- Points north in a dry pocket compass sold in Europe and North America. The user reads its end against a ring scale.
- Datum: the vertical axis through its support, and the needle's underside.
- Hub: a 4.5 mm neck passes through the needle and is upset below it to 5.2 mm; a 7 mm shoulder rests on top.
- The support point is 2.7 mm above the underside.
- Scale ring: 56 mm bore, its face 1 mm above the underside. Leave at least 2 mm to it all round.
- A lifter lies 1.8 mm below, the cover glass 4.2 mm above.
- Must settle quickly, and lie level although the field dips to the north.
- Quantity: 1,500 a year, without press tools.

It has to hold magnetism, so it is hard spring steel, 0.5 mm thick, laser cut, nickel plated against rust and magnetised lengthwise. Magnetising is a step of its own, after plating and lacquering.

The north end is 25 mm long and the south end 25.5, which leaves 3 and 2.5 mm to the ring. The extra half millimetre in the south works against the dip. One length can't suit every latitude, so the balance needs a trial in each market.

The middle is 10 mm wide, leaving 2.7 mm of metal on each side of the 4.6 mm hole for the hub's neck. From there the sides curve inward, to 5.4 mm wide at 10 mm out and a tip of 1 mm radius. That keeps the mass near the axis, so the needle swings with less inertia. The tip is blunt for a one-degree scale: the user judges its middle.

In outline, nothing but that half millimetre of length tells north from south, so with a bare needle the user could read the wrong end and go 180 degrees astray. The north end therefore has red lacquer on the top face, over its outer 8 mm. It goes on after plating and before magnetising, so that the poles are put the right way round, and the balance is tried with it on.

The part in FreeCAD (millimetres):

```python
"""Needle."""

import FreeCAD as App
import Part
from FreeCAD import Vector

NEEDLE_T = 0.5
NEEDLE_W = 10
NEEDLE_TIP_R = 1
NEEDLE_WAIST = (10, 2.7)
# The north end, toward -x, has red lacquer on the top face, over its outer 8 mm
NORTH_L, SOUTH_L = 25, 25.5  # magnetised lengthwise; the longer south end balances the dip
HUB_NECK_D = 4.5
PLAY = 0.1

outline = []
for way, length in ((1, SOUTH_L), (-1, NORTH_L)):
    tip = way * (length - NEEDLE_TIP_R)
    points = [
        Vector(0, way * NEEDLE_W / 2, 0),
        Vector(way * NEEDLE_WAIST[0], way * NEEDLE_WAIST[1], 0),
        Vector(tip, way * NEEDLE_TIP_R, 0),
        Vector(way * length, 0, 0),
        Vector(tip, -way * NEEDLE_TIP_R, 0),
        Vector(way * NEEDLE_WAIST[0], -way * NEEDLE_WAIST[1], 0),
        Vector(0, -way * NEEDLE_W / 2, 0),
    ]
    for i in (0, 2, 4):
        outline.append(Part.Arc(*points[i:i + 3]).toShape())

needle = Part.Face(Part.Wire(outline)).extrude(Vector(0, 0, NEEDLE_T))
needle = needle.cut(Part.makeCylinder((HUB_NECK_D + PLAY) / 2, NEEDLE_T))

result = needle
Part.show(result)
```
